When the dust box of a robot vacuum is pushed home, its air inlet has to seal against the duct from the brush. The user pulls the box out after most runs.

Datum: the middle of the inlet, on the box's front face.

- Inlet: 70 x 14 mm, corners of 3 mm. The seal stays on the box.
- Opposite face: a silicone flange 0.7 mm thick, backed by a rigid wall. It measures 90 x 34 mm with 13 mm corners, and its opening 80 x 24 mm.
- Gap between box and flange when latched: 2.1 mm.
- The box comes in square to the flange, held by a hand latch, so the closing force must stay low.
- Suction: 2,700 Pa.
- Fine dust passes through the opening.
- Quantity: 50,000 a year.

Soft closed-cell foam closes the gap with little force, and it makes up for the play of a box that is pushed in by hand. Open-cell foam would let air through and fill with fine dust. The sheet is 3 mm thick. Squeezed to 2.1 mm it gives up 30 percent, enough to seal if the gap opens by a few tenths.

Its outer edge follows the flange, 90 x 34 mm. The window is 81 x 25 mm with 8.5 mm corners, 0.5 mm back from the flange's opening on every side, so no foam hangs into the air stream. That leaves a ring 4.5 mm wide. It is broad enough to stick to the box, and its 950 mm² or so keep the closing force down.

A steel-rule die cuts the flat ring from sheet in one stroke, so it needs no mould. The box meets the flange square on, so the foam is pressed and hardly rubbed. It is glued to the box, where it can be seen, wiped and replaced.

CAD program (OpenSCAD, mm):

```openscad
// Throat gasket. The middle of the inlet, on the box's face, lies at x = -13, y = 37, z = 3; the side at z = 0 meets the flange.

$fn = 96;

THROAT = [-48, 22, 30, 44];  // x0, x1, y0, y1
THROAT_R = 3;
BELLOWS_NECK = 6;
BELLOWS_FLANGE = 10;
SEAL_T = 3;

eps = 0.01;

module rect(x0, x1, y0, y1, r = 0) {
    offset(r = r)
        translate([x0 + r, y0 + r])
            square([x1 - x0 - 2 * r, y1 - y0 - 2 * r]);
}

module round_throat(grow) {
    rect(THROAT[0] - grow, THROAT[1] + grow,
         THROAT[2] - grow, THROAT[3] + grow, THROAT_R + grow);
}

difference() {
    linear_extrude(SEAL_T)
        round_throat(BELLOWS_FLANGE);
    translate([0, 0, -eps])
        linear_extrude(SEAL_T + 2 * eps)
            round_throat(BELLOWS_NECK - 0.5);
}
```
